The last reducer of a spraying robot sits bare on the end of the wrist. It needs a housing that shields it from paint and helps to hold it down.

Zero is the wrist's end face, 66 mm across, with ten M3 threads on a 56 mm circle. The reducer stands on it: 62 mm across, 22 mm long, with through-holes that match. In front turns the tool flange. It is 47 mm across from 23.5 mm on, and 50 mm across from 30.5.

The joint must hold 23 N m. To set this axis to zero, a fitter lays a 4.76 mm square key radially in the front, so that its end enters a keyway in the flange. One goes on each arm, 1,000 a year.

The same ten screws can hold housing and reducer, so the nose is a stepped ring that works as one large washer. It is turned from 6061 tube. Even from a tube of 66 by 48 mm about two thirds of the metal goes to chips, but from solid bar it would be 85%.

It is 66 mm outside, flush with the wrist, and 62 inside, so the reducer centres it. Its front wall is 2.5 mm thick and bears on the reducer. The rear edge stops 0.5 mm short of the wrist, so all the clamping goes through the reducer. At 1.5 kN a screw, ten M3 hold 10 × 1,500 × 0.12 × 0.028 = 50 N m.

The front bore is 48 mm, which leaves only 0.5 mm round the turning flange for mist to enter. The nose ends at 24.5 mm, so the 3 mm screw heads stay 3 mm behind the flange's wider part.

A 4.76 mm slot, cut through the front wall, takes the zero key. With the key out, mist can enter here too, so the fitter covers the slot with tape after setting zero.

The part in OpenSCAD (millimetres):

```openscad
// Wrist nose.

$fn = 192;
eps = 0.01;

NOTCH_W = 4.76;  // two notches across each joint line up on a key when the axis stands at zero
CLEAR_3 = 3.4;

UNIT_D = 62;
UNIT_BODY = 22;
UNIT_SPOTS_D = 56;
UNIT_SPOTS_COUNT = 10;
UNIT_SPOTS_FIRST = 18;
NECK_R = 33;
WRIST_NOSE_END = UNIT_BODY + 2.5;
WRIST_NOSE_OUTSIDE = [
    [NECK_R, 0.5],
    [NECK_R, WRIST_NOSE_END - 1],
    [NECK_R - 1, WRIST_NOSE_END]
];
WRIST_NOSE_INSIDE = [
    [24, WRIST_NOSE_END],
    [24, UNIT_BODY],
    [UNIT_D / 2, UNIT_BODY],
    [UNIT_D / 2, 1],
    [UNIT_D / 2 + 0.4, 0.5]
];

module ring(circle, count, first = 0) {
    for (k = [0 : count - 1])
        rotate([0, 0, first + 360 * k / count])
            translate([circle / 2, 0, 0])
                children();
}

// A hole down from z = 0, open at both ends.
module drilled(d, depth) {
    translate([0, 0, -depth - eps])
        cylinder(d = d, h = depth + 2 * eps);
}

// A radial zero notch; inner and outer are the radii of its two centres.
module notched(angle, inner, outer, depth) {
    rotate([0, 0, angle])
        translate([0, 0, -depth])
            linear_extrude(depth + eps)
                hull()
                    for (r = [inner, outer])
                        translate([r, 0])
                            circle(d = NOTCH_W);
}

difference() {
    rotate_extrude()
        polygon(concat(WRIST_NOSE_OUTSIDE, WRIST_NOSE_INSIDE));

    translate([0, 0, WRIST_NOSE_END]) {
        // screw holes
        ring(UNIT_SPOTS_D, UNIT_SPOTS_COUNT, UNIT_SPOTS_FIRST)
            drilled(CLEAR_3, WRIST_NOSE_END - UNIT_BODY);

        // T notch
        notched(180, 21, NECK_R + 4, 2.7);
    }
}
```
